Design the rear strut of a hose trolley's side frame. It ties the wheel axle to the main tube above. All positions lie in the frame's plane, from the axle's centre.

- Axle: 25 mm round, square to the plane.
- Main tube: 25 mm round; its centre passes 303 mm forward and 615 mm up, rising to the rear at 51 degrees from horizontal.
- A 22 mm rail arrives level from the front, 72 mm below the axle.
- A 22 mm brace arrives from the front, falling at 41 degrees, and meets the strut 14 mm below the axle's height.
- The reel's bearing plate lies in the same plane. Its edge bulges to 137 mm forward at 392 mm up. The strut stays behind it, and lugs on the plate will reach over.

Load: 600 N along the line between axle and main tube. Outdoor use, wet and dirty. We need 240 a year.

A straight strut from axle to main tube would pass 193 mm forward at the height of the plate's bulge, 56 mm inside its edge. So the strut has to bow round the plate.

I use 25 x 2 mm tube in 304, which resists the wet without paint and welds well. It stands upright to 79 mm above the axle, then rolls through 50 degrees at 640 mm radius and ends in a short straight. That leaves about 18 mm to the plate's bulge and brings the tube square onto the main tube, so one hole-saw cut of 25 mm fits the joint.

The bow stands about 83 mm off the line of load: 600 × 83 / 770 mm³ = 65 MPa, a third of yield.

The upright stands 20 mm in front of the axle's centre. A second hole-saw cut, about 5 mm deep, seats the axle in its back for welding. The foot runs on 87 mm below the axle, past the rail's lower edge.

The model, in CadQuery:

```python
"""Strut. x runs to the rear and y up from the ground; the axle's centre is at x = 314, y = 125."""

from math import cos, radians, sin
import cadquery as cq

MAIN_D = 25
TUBE_WALL = 2
LEG_X = -316
STRUT_X = 294
WELD_GAP = 0.15
# start, heading, toward, steps
MAIN_RUN = ((LEG_X, 8, 0), (0, 1, 0), (1, 0, 0), [("FEED", 87), ("BEND", 17, 60), ("FEED", 50), ("BEND", 27, 1700), ("FEED", 50), ("BEND", 9, 60), ("FEED", 270)])
STRUT_RUN = ((STRUT_X, 38, 0), (0, 1, 0), (-1, 0, 0), [("FEED", 166), ("BEND", 50, 640), ("FEED", 64.5)])
WHEEL_X = 314
WHEEL_D = 250
AXLE_D = 25


def centre_line(run):
    """The edges of the tube's centre line, one for each step."""
    start, heading, toward, steps = run
    here, heading, toward, edges = cq.Vector(start), cq.Vector(heading), cq.Vector(toward), []
    for word, size, *radius in steps:
        if word == "FEED":
            end = here + heading * size
            edges.append(cq.Edge.makeLine(here, end))
        else:
            r, half, full = radius[0], radians(size / 2), radians(size)
            centre = here + toward * r
            middle = centre - (toward * cos(half) - heading * sin(half)) * r
            heading, toward = heading * cos(full) + toward * sin(full), toward * cos(full) - heading * sin(full)
            end = centre - toward * r
            edges.append(cq.Edge.makeThreePointArc(here, middle, end))
        here = end
    return edges


def coping(bend, branch_end, branch_way):
    """The hole-saw cut that fits a tube's end round the 25 mm tube at that bend."""
    centre = bend.arcCenter()
    out = (branch_end - centre).normalized()
    on = centre + out * bend.radius()
    way = out.cross(cq.Vector(0, 0, 1))
    plane = cq.Plane(origin=on + branch_way * WELD_GAP, xDir=(0, 0, 1), normal=way)
    return cq.Workplane(plane).circle(MAIN_D / 2).extrude(40, both=True)


strut_line = centre_line(STRUT_RUN)
strut_end = strut_line[-1].endPoint()
strut_way = (strut_end - strut_line[-1].startPoint()).normalized()

# the strut meets the main tube in its long bend
main_bend = centre_line(MAIN_RUN)[3]

axle_bore = (
    cq.Workplane("XY", origin=(WHEEL_X - WELD_GAP, WHEEL_D / 2, 0))
    .circle(AXLE_D / 2)
    .extrude(20, both=True)
)

result = (
    cq.Workplane("XZ", origin=(STRUT_X, 38, 0))
    .circle(MAIN_D / 2)
    .circle(MAIN_D / 2 - TUBE_WALL)
    .sweep(cq.Workplane(obj=cq.Wire.assembleEdges(strut_line)))
    .cut(coping(main_bend, strut_end, strut_way * -1))
    .cut(axle_bore)
)
```
